- Job: hold the left end of an air-cooled condenser's fin pack, join it to the fan shroud, and keep the fan's warm air from returning to the intake past the condenser's end.
- Datum: x from the cabinet's centre line, y from its front, z from the bench.
- Fin pack: left face at x = -84, from y = 12 to 56 and z = 24 to 281.5.
- Twenty copper tubes pass through and are expanded to 8.2 mm. They lie at z = 34 + 12.5k (k = 0 to 19), at y = 23.2 for even k and 44.85 for odd k. Their bends reach x = -105.5.
- Shroud: its flange laps the plate's outer side, with M4 screws from outside at (y, z) = (69, 60) and (69, 246). Its own bend starts at y = 81.
- Surroundings: base at z = 18.7, deck at z = 288, cabinet flange at x = -110.6 up to y = 24.
- Load: half of about 1 kg, with compressor vibration. 1,500 a year.

One bent sheet can be tube plate, bracket and baffle together. It is 1.5 mm galvanised steel, laser cut, with a single bend.

The twenty holes are 8.2 mm, so the tubes lock in them when they are expanded into the fins. The nearest holes start 5.6 mm from the bend, far enough not to be pulled oval.

The front edge turns outward as a baffle to x = -109.6. That leaves 1 mm to the cabinet flange and covers the tube bends behind it. The plate stands on the base and stops 0.5 mm under the deck, so little air gets round it.

At the rear it ends at y = 80.5, just clear of the shroud's bend. Two 5.4 mm holes there take clinch nuts, because nobody can hold a loose nut between the plates.

The part in build123d (millimetres):

```python
"""Left end plate, drawn flat: x and y here are the brief's y and z; z = 0 is the outer face, at the brief's x = -85.5, and +z points to the fins."""

from math import cos, radians
from build123d import *

HALF = 113
FOOT = 16
T, CHASSIS_T = 1.2, 1.5
IN = HALF - 2 * T
BASE_Z = FOOT + T
FLOOR = BASE_Z + CHASSIS_T
CLINCH4 = 5.4
DECK_Z = 288
FIN_X = -84
FIN_Y = 12
FIN_Z = 24
TUBE_PITCH = 25
EXPANDED = 8.2
COIL = [(FIN_Y + 11.2 + k % 2 * TUBE_PITCH * cos(radians(30)), FIN_Z + 10 + k * TUBE_PITCH / 2) for k in range(20)]
SHROUD_Y = 84
SHROUD_SCREWS = [(69, 60), (69, 246)]
Z = Vector(0, 0, 1)
CUT, STANDING = Mode.SUBTRACT, (Align.CENTER, Align.CENTER, Align.MIN)


def rod(d, z0, z1, places=((0, 0),), mode=Mode.ADD):
    with Locations(*places), Locations((0, 0, z0)):
        Cylinder(d / 2, z1 - z0, align=STANDING, mode=mode)


def block(size, z0, z1, places=((0, 0),), mode=Mode.ADD, r=0):
    with BuildPart() as one:
        with BuildSketch(Plane.XY.offset(z0)):
            RectangleRounded(*size, r) if r else Rectangle(*size)
        extrude(amount=z1 - z0)
    with Locations(*places):
        add(one.part, mode=mode)


def holes(d, places, t=3):
    rod(d, 0, t, places, CUT)


def flange(start, end, t, height):
    """Bends a flange up (down if negative) from a sheet that lies left of the edge; inside radius t."""
    edge = Vector(end) - Vector(start)
    out = edge.cross(Z)
    with BuildSketch(Plane(Vector(start) + Z * t / 2, out, out.cross(Z * height))) as section:
        with Locations((0, 1.5 * t)):
            Circle(2 * t)
            Circle(t, mode=CUT)
            Rectangle(2 * t, 2 * t, align=(Align.MIN, Align.MAX), mode=Mode.INTERSECT)
        with Locations((t, 1.5 * t)):
            Rectangle(t, abs(height) - 2 * t, align=Align.MIN)
    extrude(section.sketch, edge.length, edge.normalized())


baffle = 1 - IN - FIN_X

near, far, top = FIN_Y + CHASSIS_T, SHROUD_Y - 3.5, DECK_Z - 0.5
with BuildPart() as part:
    block((far - near, top - FLOOR), 0, CHASSIS_T, [((near + far) / 2, (top + FLOOR) / 2)])
    flange((near, top), (near, FLOOR), CHASSIS_T, baffle)
    holes(EXPANDED, COIL)
    holes(CLINCH4, SHROUD_SCREWS)

result = part.part
```
